Design the right flipper of a penguin-like counter robot. It only waves, but visitors grab it.

1. It swings from 75° behind hanging to 90° in front, about a shoulder axis that points outward and 20° up. The middle of the disc's face lies 102 mm from the body's upright axis. The belly is 242 mm across, 57 mm below the shoulder; the flipper must clear it.
2. To be seen, it reaches at least 70 mm from the shoulder axis.
3. It mounts on a 38 mm metal disc with a pocket 12.1 x 26.1 mm, 7.5 deep, corners 3.55. The pocket's long side stands upright when the flipper points 60° forward.
4. Two ears on the disc, 14.1 mm apart, have holes for M3 screws, 10 mm above the axis in that position and 4.5 mm out from the disc's face. The ears are 4 mm thick and stand 8.5 mm out from that face.
5. A screw head, 7 mm across and 4 high, sits on the pocket's floor.
6. A 50 N pull at the tip gives 3.9 N m at the disc.
7. Light, smooth and painted; 20 a year.

A light, rounded body with a strong root suits sintered PA12: the hull is hollow, with 2.5 mm walls, and no mould is needed.

The hull is 107 mm long and 52 wide, and it thins toward the tip, which lies about 78 mm from the axis. On an axis that rises 20°, a straight flipper would splay by as much, so I turn the hull 11° back toward the body.

The pull has to reach the disc without relying on the screws. A lug, 14 x 28 mm, runs through the hollow to the outer wall and ends in a 12 x 26 x 7 mm tenon, milled to fit the pocket. The lug's sides are milled too, as sintering holds only some 0.3 mm and the ears leave 0.1. The program draws both at their finished size, so they must be sintered 0.5 mm fuller on each of these faces. Its end has a 0.4 mm chamfer, so 6.6 mm of its depth bears. Most of the bending acts across its thin side and presses on its broad flanks with 6 · 3,400 / (26 · 6.6²) = 18 MPa. The rest, 1,950 N mm, presses harder, on the narrow ends: 6 · 1,950 / (12 · 6.6²) = 22 MPa. That is about half of the 45 MPa or so that sintered PA12 stands, but it counts the tenon's round corners as bearing in full. On the 5 mm that is flat between them it would be 6 · 1,950 / (5 · 6.6²) = 54 MPa, which is too much. So a first flipper, screwed to its disc, must stand the 50 N pull at its tip before the others are made. The screws only keep the tenon in place, in inserts across the lug.

An 8 mm bore clears the screw head. With a 6 mm cross hole it also lets the loose powder out.

CAD program (CadQuery, mm):

```python
"""Right flipper."""

from math import cos, pi
import cadquery as cq

ARM_SWING = 60
FLIPPER_L, FLIPPER_W, FLIPPER_T, FLIPPER_TOP, FLIPPER_OUT, FLIPPER_WALL = 107, 51, 24, 27, 23.5, 2.5
FLIPPER_FULL, FLIPPER_NARROWS, FLIPPER_THINS, FLIPPER_TOE, FLIPPER_TWIST = 2.3, 0.14, 0.55, 11, 9
DISC_FACE = 0
LUG_W = 14
LUG_L = 28
EAR_AT = (10, 4.5)
TENON = (12, 26)
TENON_L = 7
TENON_CORNER = 3.5
TENON_BORE = 8
POWDER_HOLE_D = 6


def flipper_body(wall):
    """A flat egg that thins toward its tip, swung ARM_SWING forward from hanging along -y; with wall, the room inside it."""
    sections = []
    for k in range(21):
        s = -cos(pi * (k + 0.12) / 20.24)
        full = (1 - abs(s) ** FLIPPER_FULL) ** (1 / FLIPPER_FULL)
        y = FLIPPER_TOP - FLIPPER_L / 2 - s * (FLIPPER_L / 2 - 2 * wall)
        width, thickness = FLIPPER_W / 2 * (1 - FLIPPER_NARROWS * s) - wall, FLIPPER_T / 2 * (1 - FLIPPER_THINS * s) - wall
        sections.append(
            cq.Wire.makeEllipse(
                full * thickness, full * width, cq.Vector(0, y, 0), cq.Vector(0, -1, 0), cq.Vector(0, 0, -1)
            )
        )
    return (
        cq.Workplane(obj=cq.Solid.makeLoft(sections))
        .rotate((0, 0, 0), (0, 1, 0), -FLIPPER_TWIST)
        .rotate((0, 0, 0), (1, 0, 0), FLIPPER_TOE)
        .translate((0, 0, FLIPPER_OUT))
        .rotate((0, 0, 0), (0, 0, 1), -ARM_SWING)
    )


def lug(height):
    return (
        cq.Workplane("XY", origin=(0, 0, DISC_FACE))
        .box(LUG_W, LUG_L, height, centered=(True, True, False))
        .edges("|Z")
        .fillet(1.5)
    )


def make_flipper_left():
    """The lug runs on through the hollow to the outer wall, and its tenon bears in the disc; the screws only keep it there."""
    room = flipper_body(FLIPPER_WALL).cut(lug(FLIPPER_OUT + FLIPPER_T))
    tenon = (
        cq.Workplane("XY", origin=(0, 0, DISC_FACE - TENON_L))
        .box(*TENON, TENON_L, centered=(True, True, False))
        .edges("|Z")
        .fillet(TENON_CORNER)
        .faces("<Z")
        .edges()
        .chamfer(0.4)
    )
    ear_hole = cq.Workplane("YZ", origin=(-LUG_W / 2, *EAR_AT)).circle(4 / 2).extrude(LUG_W)
    # takes the disc screw's head and lets the powder out
    bore = (
        cq.Workplane("XY", origin=(0, 0, DISC_FACE - TENON_L))
        .circle(TENON_BORE / 2)
        .extrude(TENON_L + FLIPPER_OUT + POWDER_HOLE_D / 2 + 1)
    )
    powder_hole = (
        cq.Workplane("YZ", origin=(0, 0, FLIPPER_OUT))
        .circle(POWDER_HOLE_D / 2)
        .extrude((LUG_W + 1) / 2, both=True)
    )
    return (
        flipper_body(0)
        .union(lug(FLIPPER_OUT - 3))
        .union(tenon)
        .cut(room)
        .cut(ear_hole)
        .cut(bore)
        .cut(powder_hole)
    )


result = make_flipper_left().mirror("YZ")
```
